The underside of a drum-shaped robot is closed by this part. Several things stick out through it.

Datum: the drum's axis; x along the travel, y toward the wall. All of it lies below the deck, between four lugs and the drum's lower edge, a depth of 1.5 mm.
- Drum's inside radius: 72.
- Four M3 screws on radius 65, at 30°, 150°, 235° and 305°.
- Scanner head: 40 mm across, at (0, −22).
- Main switch: flange 15 × 21 mm (x by y), at (−43, −32).
- Charging socket: 10 mm flange at (−48, 3).
- Wheel post: 10 mm across, at (0, 65.1).
- Keel foot: 16 × 34 mm, centred at (−35, 37).
- Speaker: behind a 22 mm hole at (42, −33); it must be heard.
- For service the robot, 3 kg, stands on the heads of the four screws, on the ledge of a cradle in which the scanner, wheel and keel hang clear.
- Ten a year; black.

Everything here is a flat outline with holes, in a space 1.5 mm deep, so I rout it from 1.5 mm black ABS sheet with a 2 mm cutter; a laser would melt the edges of ABS and give off hydrogen cyanide. The cover needs no paint and no second operation, and a change to the layout costs only a new cutting file.

The disc's radius is 71.7 mm, which leaves 0.3 mm to the drum. In service the robot's weight passes from the screws' heads straight up into the lugs, so it does not bend the sheet.

The openings follow the parts with a little air: 43 mm for the scanner, 16 × 22 for the switch, 13 for the socket, 17 × 35 for the keel. The wheel post needs a 12 mm opening, and a round hole there would end 0.6 mm from the edge. Such a thread of plastic would snap, so the opening is a slot that runs out through the edge. The speaker gets nine 3 mm holes, one in the middle and eight round it, which let the sound out and keep fingers off the cone.

CAD program (OpenSCAD, mm):

```openscad
// Bottom cover.

$fn = 96;

BEAM_Y = 88;  // the face of the beam on the wall, on which the post's wheel rolls
DRUM_R = 74;
DRUM_WALL = 2;
DRUM_IN = DRUM_R - DRUM_WALL;
LUG_R = 65;
LUG_ANGLES = [30, 150, 235, 305];
COVER_T = 1.5;
PRINT_PLAY = 0.3;
SQUEEZE = 0.1;
STEADY_D = 46;
STEADY_FOOT_D = 10;
STEADY_Y = BEAM_Y - STEADY_D / 2 + SQUEEZE;
KEEL_X = -35;
KEEL_W = 16;
KEEL_FOOT = [20, 54];
SCANNER_Y = -22;
SCANNER_HOLE = 43;
SPEAKER_AT = [42, -33];
GRILLE_D = 3;
GRILLE_R = 7;
SWITCH_AT = [-43, -32];
SWITCH_BEZEL = [16, 22];
JACK_AT = [-48, 3];
JACK_HOLE = 13;
CLEAR_M3 = 3.4;

function polar(r, angle, centre = [0, 0]) = centre + r * [cos(angle), sin(angle)];

LUG_SCREWS = [for (a = LUG_ANGLES) polar(LUG_R, a)];

module rounded_rectangle(size, r) {
    offset(r = r)
        square([size[0] - 2 * r, size[1] - 2 * r], center = true);
}

module steady_slot() {
    hull()
        for (y = [STEADY_Y, 2 * DRUM_IN - STEADY_Y])
            translate([0, y])
                circle(d = STEADY_FOOT_D + 2);
}

module speaker_grille() {
    for (p = concat([SPEAKER_AT], [for (k = [0:7]) polar(GRILLE_R, 45 * k, SPEAKER_AT)]))
        translate(p)
            circle(d = GRILLE_D);
}

module cover() {
    linear_extrude(height = COVER_T)
        difference() {
            circle(r = DRUM_IN - PRINT_PLAY, $fn = 360);
            translate([0, SCANNER_Y])
                circle(d = SCANNER_HOLE, $fn = 180);
            translate(SWITCH_AT)
                rounded_rectangle(SWITCH_BEZEL, 1);
            translate(JACK_AT)
                circle(d = JACK_HOLE);
            steady_slot();
            translate([KEEL_X, (KEEL_FOOT[0] + KEEL_FOOT[1]) / 2])
                rounded_rectangle([KEEL_W + 1, KEEL_FOOT[1] - KEEL_FOOT[0] + 1], 1);
            for (p = LUG_SCREWS)
                translate(p)
                    circle(d = CLEAR_M3);
            speaker_grille();
        }
}

cover();
```
